On a treatment chair, the head unit slides fore and aft on a horizontal member at the top of an upright post. Distances run rearward from the post's rear face.

- Post: stainless steel, 40 mm wide, 15 mm from front to rear, joined for good under the front end.
- Head unit: grips the member with a block 40 mm long. Its front face stands at 9.5 mm when foremost, and it travels 90 mm back.
- An M4 screw head, 7 mm across, stops the block at each end.
- The position must be read at the block's rear face, in 5 mm steps.
- 250 N pushes the head unit rearward, 139 mm above the member's middle.
- Bare hands and disinfectant touch it daily. 200 a year.

The block slides on this piece, so I start from cold-drawn 304 flat, 40 × 10 mm, whose faces are true and smooth enough as they come. It matches the post's width and needs no coat that would wear or chip.

The head load bends it with 250 × 139 = 35 N m. At the front stop hole 36 mm of width is left, which gives 58 MPa.

The stops fix the holes: half a screw head beyond the block's ends, at 6 mm and 143 mm, tapped M4 right through so that a screw can enter from above or below. The bar ends at 162.5 mm, and its front is flush with the post's front face.

Nineteen ticks on the top face, from 49.5 to 139.5 mm, follow the block's rear face over the whole travel. Every second one is 10 mm long, the others 6. The laser marks them, and the centres of the two stop holes, in the same setting in which it cuts the bar's ends, so scale and stops agree. The holes are then drilled 3.3 mm and tapped, as they are too narrow for the laser in steel 10 mm thick. Laser and weld both spoil the steel's passive skin, so the bar is pickled and passivated once it is on its post; otherwise the ticks would rust under the disinfectant.

Left as drawn and cut, the steel's long edges and the edges of its ends would be sharp, and bare hands meet them daily. So all edges round the top and the underside, the holes' mouths too, are broken by 0.5 mm before the bar is welded. Where it lies flush with the post, this leaves a small groove, which the weld fills.

The part in CadQuery (millimetres):

```python
"""Head bar. The fore-aft bar, drawn from its underside, which is welded onto the post. y runs forward, and the post's rear face lies at y = -42.5."""

import cadquery as cq

FRAME_TUBE = (30, 30, 2)
BACK_FACE = -20
FRAME_Y = BACK_FACE - FRAME_TUBE[1] / 2
POST = (40, 15)
BAR = (40, 10)
BAR_END = -205
BAR_TRAVEL = 90
BLOCK_Y = (-92, -52)
BAR_STOP_Y = (BLOCK_Y[0] - BAR_TRAVEL - 3.5, BLOCK_Y[1] + 3.5)

POST_REAR = FRAME_Y - POST[1] / 2
BAR_TICKS = [BLOCK_Y[0] - 5 * k for k in range(BAR_TRAVEL // 5 + 1)]

width, t = BAR
bar = (
    cq.Workplane("XY", origin=(0, BAR_END, 0))
    .box(width, POST_REAR + POST[1] - BAR_END, t, centered=(True, False, False))
    .edges("|Z")
    .fillet(1)
    .faces(">Z")
    .workplane(origin=(0, 0, t))
    .pushPoints([(0, y) for y in BAR_STOP_Y])
    .hole(4)
    .faces("<Z or >Z")
    .edges()
    .chamfer(0.5)  # for bare hands; the weld fills it at the post
)
for k, y in enumerate(BAR_TICKS):
    length = 10 if k % 2 == 0 else 6
    bar = bar.cut(
        cq.Workplane("XY", origin=(-18, y, t - 0.3))
        .box(length, 0.3, 0.3, centered=(False, True, False))
    )

result = bar
```
